Design the ring that closes the front end of a servo motor's magnet rotor and serves as one of its two balancing planes. It sits without play on a 29.0 mm shaft seat, 5 mm long with its 1 mm lead-in, between a 32 mm collar and the rotor core; to get there it travels over the core's 28 mm seat. The magnets behind it reach 48 mm across, and the glass band round them runs on for 3 mm over the ring and needs support at that diameter. The stator bore is 50 mm. The 2.9 kg rotor turns at 4000 rpm, must be balanced to G2.5, and warms by about 80 K. The ring must not short the magnets' flux. We make 3,000 motors a year.

Flux rules out steel beside the magnets, and balancing asks for a dense metal that drills cleanly. Free-cutting brass C360 gives both, and the ring is a simple turned part.

It fills the 5 mm between collar and core, and its 48 mm outside carries the band level with the magnets. The bore is 28.94 mm: 0.06 mm of shrink on its seat, of which warming takes about 0.02, yet 0.94 mm of play over the 28 mm seat on the way there.

G2.5 at 4000 rpm allows 2.5/419 × 2900 = 17 g mm, about 9 in each plane. Twelve 3 mm holes on a 39 mm circle are evenly spaced, so they add no unbalance. Opening one to 4 mm on the heavy side takes off about 3.6 g mm: the drill's 1.2 mm point must stop at the core, 5 mm in, so the full width goes only 3.8 mm deep. Any deeper and it cuts into the core and the magnets' inner edge. The holes begin at radius 18 mm, outside the collar's 16, so a drill reaches them from the front. Edges have 0.5 mm chamfers.

The model, in build123d:

```python
"""Front balance ring."""

from math import cos, radians, sin
from build123d import *

LEAD_IN = 0.5
ROTOR_D, ROTOR_SEAT = 42, 28
MAGNET_T = 3
RING_D, RING_T, RING_HOLE, RING_HOLES, RING_PCD = ROTOR_D + 2 * MAGNET_T, 5, 3, 12, 39
RING_SEAT = ROTOR_SEAT + 1  # the front ring's own seat: it passes the core's with play
SHRINK = 0.06
DOWN = (Align.CENTER, Align.CENTER, Align.MAX)
CUT = Mode.SUBTRACT


def polar(r, angle):
    """The point at radius r, so many degrees from the top."""
    return -r * sin(radians(angle)), r * cos(radians(angle))


def circle_of(pcd, count, first=0):
    return [polar(pcd / 2, first + k * 360 / count) for k in range(count)]


def holes(plane, places, d, depth):
    with Locations(plane), Locations(*places):
        Cylinder(d / 2, depth, align=DOWN, mode=CUT)


seat = RING_SEAT

with BuildPart() as ring:
    with BuildSketch():
        Circle(RING_D / 2)
        Circle((seat - SHRINK) / 2, mode=CUT)
    extrude(amount=RING_T)
    chamfer(ring.edges().filter_by(GeomType.CIRCLE), LEAD_IN)
    holes(Plane.XY.offset(RING_T), circle_of(RING_PCD, RING_HOLES), RING_HOLE, RING_T)

result = ring.part
```
